An upright cable chain beside a gantry's ram stands in a sheet steel trough. The trough's left and front sides exist; this part closes its rear and helps to hold it to the ram's housing.

Datum: outer face of the trough's left side (x), its middle plane (y, rearward), its bottom (z).

- Left side: 3 mm sheet, 606 high, ending at y = 48.
- Chain: 76 wide in y, from x = 64 to 120. Above z = 150 it must be free to bend over toward +x.
- Shelf in the trough, on which the chain stands: 6 mm plate, top at z = 99, from x = 40 to 144. Its rear edge, at y = 45, is welded to this part.
- Housing wall at x = 166, with M6 threads at y = 63, z = 25 and 125.
- A hose and a cable come in from behind at x = 92, z = 30, through a rubber grommet for a 20 mm hole in 3 mm sheet.
- Load: about 30 N of chain and cables, shaken at 2 m/s².
- Hands touch the edges. 120 a year.

The part is a tall cover with a foot, lightly loaded, so it is 3 mm DC01 like the sheet it joins. It is laser-cut, bent once, welded to the trough and its shelf, and powder coated with them. As a separate piece it needs a single bend; folded with the other sides it would make a channel too deep for the press brake.

The panel lies from y = 45 to 48 and starts at x = 3, against the inside of the left side. It leaves 7 mm beside the chain.

Up to z = 150 it runs on to the housing wall, where a tab turns 26 mm outward with two 6.6 mm holes. Above that it stops at x = 115, which leaves the side toward the ram open for the chain's bend.

The 20 mm grommet hole is at x = 92, z = 30. Cut edges are broken 0.3 mm.

The part in OpenSCAD (millimetres):

```openscad
// Trough back.

$fn = 96;

eps = 0.01;
M6_CLEARANCE = 6.6;
EDGE_BREAK = 0.3;  // on the cut edges that a hand or a cable meets
HOUSING_LEFT = -96;
LINK_PITCH = 65;
LINK_BEND = 45;
CHAIN_R = LINK_PITCH / (2 * sin(LINK_BEND / 2));
SHEET = 3;
TROUGH_L = 166;
TROUGH_W = 96;
TROUGH_H = 606;
TROUGH_LEG = 115;
TROUGH_FOOT = 150;
TROUGH_TAB = 26;
TROUGH_SCREW_Y = 63;
TROUGH_SCREW_Z = [25, 125];
GROMMET_D = 20;
GROMMET_Z = 30;

TROUGH_CHAIN_X = TROUGH_L - HOUSING_LEFT - 2 * CHAIN_R;

TROUGH_TIP = TROUGH_W / 2 + TROUGH_TAB;
WALL_Y = TROUGH_W / 2 - SHEET;  // outer skin of the wall
BEND_R = SHEET;                 // inside the bend
BEND_X = TROUGH_L - SHEET - BEND_R;
BEND_Y = WALL_Y + SHEET + BEND_R;
CORNER_R = 3;                   // where the leg meets the foot

// A flat of the sheet along +x, its rim broken except at x = 0, where it joins the bend.
module flat(length, height) {
    hull() {
        translate([0, EDGE_BREAK, 0])
            cube([length, SHEET - 2 * EDGE_BREAK, height]);
        translate([0, 0, EDGE_BREAK])
            cube([length - EDGE_BREAK, SHEET, height - 2 * EDGE_BREAK]);
    }
}

module bend(height) {
    rotate([0, 0, -90])
        rotate_extrude(angle = 90)
            translate([BEND_R, 0])
                hull() {
                    translate([EDGE_BREAK, 0])
                        square([SHEET - 2 * EDGE_BREAK, height]);
                    translate([0, EDGE_BREAK])
                        square([SHEET, height - 2 * EDGE_BREAK]);
                }
}

// Spans the opening above the foot with a round tool at each corner.
module opening_span() {
    hull()
        for (x = [TROUGH_LEG + CORNER_R, 2 * TROUGH_L - CORNER_R],
             z = [TROUGH_FOOT + CORNER_R, 2 * TROUGH_H - CORNER_R])
            translate([x, WALL_Y, z])
                rotate([-90, 0, 0])
                    children();
}

// The opening flares at both skins to break its edges.
module opening() {
    flare = EDGE_BREAK + eps;

    opening_span()
        translate([0, 0, -eps])
            cylinder(h = SHEET + 2 * eps, r = CORNER_R);
    opening_span()
        translate([0, 0, -eps])
            cylinder(h = 2 * flare, r1 = CORNER_R + flare, r2 = CORNER_R - flare);
    opening_span()
        translate([0, 0, SHEET + eps - 2 * flare])
            cylinder(h = 2 * flare, r1 = CORNER_R - flare, r2 = CORNER_R + flare);
}

// The trough is open toward the ram, with a foot whose tabs screw to the housing wall.
module trough_wall() {
    difference() {
        translate([BEND_X, WALL_Y, 0])
            mirror([1, 0, 0])
                flat(BEND_X - SHEET, TROUGH_H);
        opening();
    }

    translate([BEND_X, BEND_Y, 0])
        bend(TROUGH_FOOT);

    difference() {
        translate([TROUGH_L, BEND_Y, 0])
            rotate([0, 0, 90])
                flat(TROUGH_TIP - BEND_Y, TROUGH_FOOT);
        for (z = TROUGH_SCREW_Z)
            translate([TROUGH_L - SHEET - eps, TROUGH_SCREW_Y, z])
                rotate([0, 90, 0])
                    cylinder(h = SHEET + 2 * eps, d = M6_CLEARANCE);
    }
}

// welded on, since the channel is too deep for the brake
difference() {
    trough_wall();
    translate([TROUGH_CHAIN_X, WALL_Y - eps, GROMMET_Z])
        rotate([-90, 0, 0])
            cylinder(h = SHEET + 2 * eps, d = GROMMET_D);
}
```
